Anglers open a drone's battery hatch on the beach with cold, wet fingers, and six of these screws hold it down. Each passes a 4.3 mm hole in the hatch and enters an M4 brass insert 6 mm long. Below the face that the head presses on, the insert starts at 7.1 mm for the four corner screws and at 6.6 for the middle two; the blind holes end 7.5 mm below the top of the insert. The boss under the head is 8 mm across. A screw must hold 11 N from the gasket, tightened by hand alone. Salt water wets it constantly. With six on each craft we need 18,000 a year, all alike.

One length has to suit both depths. A 13 mm shank engages the corner inserts by 5.9 mm and the middle ones over their full 6, and still ends more than 1 mm above the bottom of either hole.

The head is 8.5 mm across, just over its boss, and 9.5 tall, so that two fingertips get a hold. With about 0.2 N m from the fingers an M4 thread pulls 0.2 / (0.2 x 0.004) = 250 N, far over the 11 N needed.

316 stainless is for the salt. At 18,000 a year I have it cold headed: the shank is extruded, the head upset, and thread and knurl are rolled, with hardly any waste. The shank's tip has a 0.4 mm chamfer to find the insert.

CAD program (OpenSCAD, mm):

```openscad
// Thumb screw. M4, with a straight knurl on the head; thread and knurl are rolled, and both are drawn smooth here.

$fn = 96;

THUMB_D = 8.5;
THUMB_H = 9.5;
THUMB_L = 13;

// Half section of the thumb screw, with a shank of that diameter.
module thumb_profile(shank) {
    r = THUMB_D / 2;
    polygon([
        [0, -THUMB_L],
        [shank / 2 - 0.4, -THUMB_L],
        [shank / 2, 0.5 - THUMB_L],
        [shank / 2, 0],
        [r - 0.4, 0],
        [r, 0.4],
        [r, THUMB_H - 0.5],
        [r - 0.5, THUMB_H],
        [0, THUMB_H]
    ]);
}

rotate_extrude()
    thumb_profile(4);
```
